Job: the rear corner upright of a cart's cargo frame, which also carries the side door's lock. The same part must serve left and right; 200 a year. Heights are from its foot.

- Welded aluminium crossbars, 20 mm square, meet its inner face at heights of 10 and 294 mm (bar centres). Side bars of the same size meet its front face at 10 and 312 mm.
- The lid's seal, 14 mm wide, runs across the middle of its top, at 322 mm.
- The cart's rear panel is taped over its rear face. Its foot hangs in the open, above the rear tyre.
- The lock sits on the front face, with holes for 4.2 mm tapping screws at 35 and 109 mm. Its lead enters at 67 mm.
- Two 3 mm leads arrive inside the lower crossbar. One may go on into the upper crossbar. None may show.
- A 300 N pull on the locked door acts outward, about 92 mm up and 20 mm ahead of the front face.

The leads must run inside and the bars are 20 mm square, so I use 20 × 20 × 2 mm tube in 6063-T6. It is sawn to 322 mm, which brings its top level with the upper side bar for the seal.

Bare tube would leave both ends as open mouths 16 mm square. The 14 mm seal would have no seat across the top, so rain could run down inside the post, and the leads would show through the foot. I therefore close each end with a 2 mm aluminium plate, 16 mm square with its corners rounded to 1 mm to fit the tube. It is set in flush and welded all round, with the top dressed flat. The lowest lead hole starts 5 mm up, so the foot's plate stays 3 mm clear of it.

The pull is no trouble. Between the crossbars, 300 N makes 17.5 Nm, or about 24 MPa. It also acts 30 mm ahead of the post's axis, which adds 9 Nm of twist, but that is at most about 7 MPa of shear.

The holes decide whether one part can serve both sides. The right post is the left one turned half round, which swaps its front and rear walls. I therefore drill the lock's 3.4 mm screw holes and the 12 mm lead hole through both walls. The rear panel hides the spare ones. The 10 mm holes for leads from the crossbars, at 10 and 294 mm, go in one side wall only, because that wall faces inward on either side of the cart. They open inside the welded bars and don't show. One drilling jig makes every post.

The model, in build123d:

```python
"""Rear post."""

import math
from functools import cache
from build123d import *

CUT = Mode.SUBTRACT
TUBE_WALL = 2
TUBE_R = 3
BAR = 20
CAP_T = 2  # plates that close the ends
HOOP_Z = (362, 664)
REAR_BAR_Z = 646
LOCK_Z = 444
LOCK_SCREWS = (17, -57)
LEAD_HOLE = 12
LOCK_LEAD = -25


def outline(corners, inset=0):
    """A closed wire through corners (u, v) or (u, v, radius). Inset moves a convex outline inward."""
    points, ends, edges = [Vector(c[0], c[1]) for c in corners], [], []
    for k, corner in enumerate(corners):
        a, b = (points[k - 1] - points[k]).normalized(), (points[(k + 1) % len(points)] - points[k]).normalized()
        half, middle = math.radians(a.get_angle(b)) / 2, (a + b).normalized()
        p, r = points[k] + middle * (inset / math.sin(half)), corner[2] - inset if corner[2:] and corner[2] else 0
        ends.append((p + a * (r / math.tan(half)), p + middle * (r / math.sin(half) - r), p + b * (r / math.tan(half)), r))
    for (start, middle, end, r), following in zip(ends, ends[1:] + ends[:1]):
        if r:
            edges.append(Edge.make_three_point_arc(start, middle, end))
        if (following[0] - end).length > 1e-6:
            edges.append(Edge.make_line(end, following[0]))
    return Wire(edges)


def box(u0, u1, v0, v1, r=0):
    return [(u0, v0, r), (u1, v0, r), (u1, v1, r), (u0, v1, r)]


def centred(w, h, r=0, u=0, v=0):
    return box(u - w / 2, u + w / 2, v - h / 2, v + h / 2, r)


def prism(corners, start, end, plane=Plane.XY, mode=Mode.ADD, inset=0):
    """Extrudes an outline on a plane between two heights above it."""
    extrude(plane.offset(start) * Face(outline(corners, inset)), end - start, dir=plane.z_dir, mode=mode)


def rounds(d, spots, start, end, plane=Plane.XY, mode=Mode.ADD):
    """Extrudes circles at spots (u, v) of a plane between two heights above it."""
    extrude([Face(Wire.make_circle(d / 2, Plane(plane.from_local_coords((u, v, start)), plane.x_dir, plane.z_dir))) for u, v in spots], end - start, dir=plane.z_dir, mode=mode)


def holes(d, spots, start, end, plane=Plane.XY):
    rounds(d, spots, start, end, plane, CUT)


SIDE = Plane.YZ  # (y, z), heights are x
FRONT = Plane.XZ  # (x, z), heights are -y


def tube(size, length, plane, height=None):
    """A square or oblong hollow section, centred on a plane and square to it."""
    prism(centred(size, height or size, TUBE_R), -length / 2, length / 2, plane)
    prism(centred(size, height or size, TUBE_R), -length / 2, length / 2, plane, CUT, TUBE_WALL)


REAR_POST_Z = sum(HOOP_Z) / 2


@cache
def make_rear_post():
    """Left and right alike, one turned half round. Leads pass to and from the crossbars by its -X wall, which faces inward; the lock's lead leaves by the front wall.
    z = 0 is at mid-length, 161 above the foot. HOOP_Z, REAR_BAR_Z and LOCK_Z count from the ground, with the foot at 352."""
    with BuildPart() as post:
        tube(BAR, HOOP_Z[1] - HOOP_Z[0] + BAR, Plane.XY)
        for low in (HOOP_Z[0] - BAR / 2, HOOP_Z[1] + BAR / 2 - CAP_T):  # welded in flush; the upper one seats the lid's seal
            prism(centred(BAR, BAR, TUBE_R), low - REAR_POST_Z, low + CAP_T - REAR_POST_Z, inset=TUBE_WALL)
        holes(3.4, [(0, LOCK_Z + w - REAR_POST_Z) for w in LOCK_SCREWS], -BAR, BAR, FRONT)
        holes(LEAD_HOLE, [(0, LOCK_Z + LOCK_LEAD - REAR_POST_Z)], -BAR, BAR, FRONT)
        holes(LEAD_HOLE - 2, [(0, z - REAR_POST_Z) for z in (HOOP_Z[0], REAR_BAR_Z)], -BAR, 0, SIDE)
    return post.part


result = make_rear_post()
```
